Work lies on two rails inside a sliding frame, and six of these hold the rails to it. With two frames per machine we need 144 a year.

Datum is the rail's upper outer edge, x outward, z up. The rail is 50 mm wide, with slots for two M8 bolts 60 mm apart at z = -27. The frame's tube lies from x = 250 to 290. On it is an insulating layer whose top is at z = 29, with two M10 threads below at x = 270, 44 mm apart. Their insulating sleeves are 13 mm outside.

The rail must be settable 3 mm up and down, and up to 150 mm outward for longer work. The worst load is 600 N down at the rail's centre, x = -25. Welding spatter falls on it.

The rail hangs 275 mm inside the frame's tube, so this is a cantilever: 600 N x 275 mm = 165 N m. I fold it from 12.7 mm S235 plate, 90 mm wide. Two 13.5 mm slots leave 63 mm at the tube's edge, and the stress there is 97 MPa. The arm bends about 1.8 mm, which the 3 mm of height setting can take up. In 9.53 mm plate it would be over 4 mm.

One fold gives a 290 mm arm over the tube and a leg down the rail's side. Its inner radius is 22 mm, wide enough for such thick plate not to crack. Upright slots in the leg give the 3 mm each way. The arm's slots are 190 mm long, so the rail can move out by more than 150 mm.

Zinc plating stands up to rubbing when the bracket is reset.

The part in CadQuery (millimetres):

```python
"""Rail bracket."""

import cadquery as cq

T13 = 12.7
BRACKET_R = 22
CLEAR = {3: 3.4, 4: 4.5, 5: 5.5, 6: 6.6, 8: 9, 10: 11, 12: 13.5, 16: 17.5}


def grid(dx, dy, x=0, y=0):
    """The corners of a rectangle of holes; a pair if dx or dy is 0."""
    return [(x + i, y + j) for i in ((-dx / 2, dx / 2) if dx else (0,)) for j in ((-dy / 2, dy / 2) if dy else (0,))]


GUIDE_H = 36
LINER = 3
BOLT_SLEEVE = (13, 10.4, 12)
BUS_T = 20
LOWER_TOP = 647
LOWER_BUS_Z = LOWER_TOP + LINER
LIFT = 125
SEAT_STEP = 50
ELECTRODE = (20, 70, 80)
LOWER_TIP_Z = LOWER_BUS_Z + BUS_T + SEAT_STEP + ELECTRODE[1]
TABLE_TOP = 770
STRIP = (50, 15)
FIXTURE_L = 1180
FIXTURE_TUBE = (40, 100, 4)
FIXTURE_PAD = (80, 20, 170)
FIXTURE_Z = TABLE_TOP + STRIP[1] + GUIDE_H + FIXTURE_PAD[1]
FIXTURE_TOP = FIXTURE_Z + FIXTURE_TUBE[1]
WORK_Z = LOWER_TIP_Z + LIFT
SLOTTED_X = 300
SLOT_DROP = 27
SLOT_PITCH = 60
BRACKET_W = 90
BRACKET_DROP = 45
BRACKET_BOLTS = grid(SLOT_PITCH, 0, 0, -SLOT_DROP)
BRACKET_TOP, BRACKET_SET = FIXTURE_TOP - WORK_Z + LINER + T13, 3  # the rails are set level with the raised electrodes, with the work on them
BRACKET_END = FIXTURE_L / 2 - SLOTTED_X
BRACKET_SCREWS = grid(0, 44, (FIXTURE_L - FIXTURE_TUBE[0]) / 2 - SLOTTED_X)

bracket = (
    cq.Workplane("XZ")
    .moveTo(0, -BRACKET_DROP)
    .lineTo(0, BRACKET_TOP - T13 - BRACKET_R)
    .tangentArcPoint((T13 + BRACKET_R, BRACKET_TOP), relative=False)
    .lineTo(BRACKET_END, BRACKET_TOP)
    .lineTo(BRACKET_END, BRACKET_TOP - T13)
    .lineTo(T13 + BRACKET_R, BRACKET_TOP - T13)
    .tangentArcPoint((T13, BRACKET_TOP - T13 - BRACKET_R), relative=False)
    .lineTo(T13, -BRACKET_DROP)
    .close()
    .extrude(BRACKET_W / 2, both=True)
)

bolt_slots = (
    cq.Workplane("YZ")
    .pushPoints(BRACKET_BOLTS)
    .slot2D(2 * BRACKET_SET + CLEAR[8], CLEAR[8], 90)
    .extrude(T13)
)

screw_slots = (
    cq.Workplane("XY")
    .pushPoints([(x - 85, y) for x, y in BRACKET_SCREWS])
    .slot2D(190, BOLT_SLEEVE[0] + 0.5)
    .extrude(BRACKET_TOP)
)

result = bracket.cut(bolt_slots).cut(screw_slots)
```
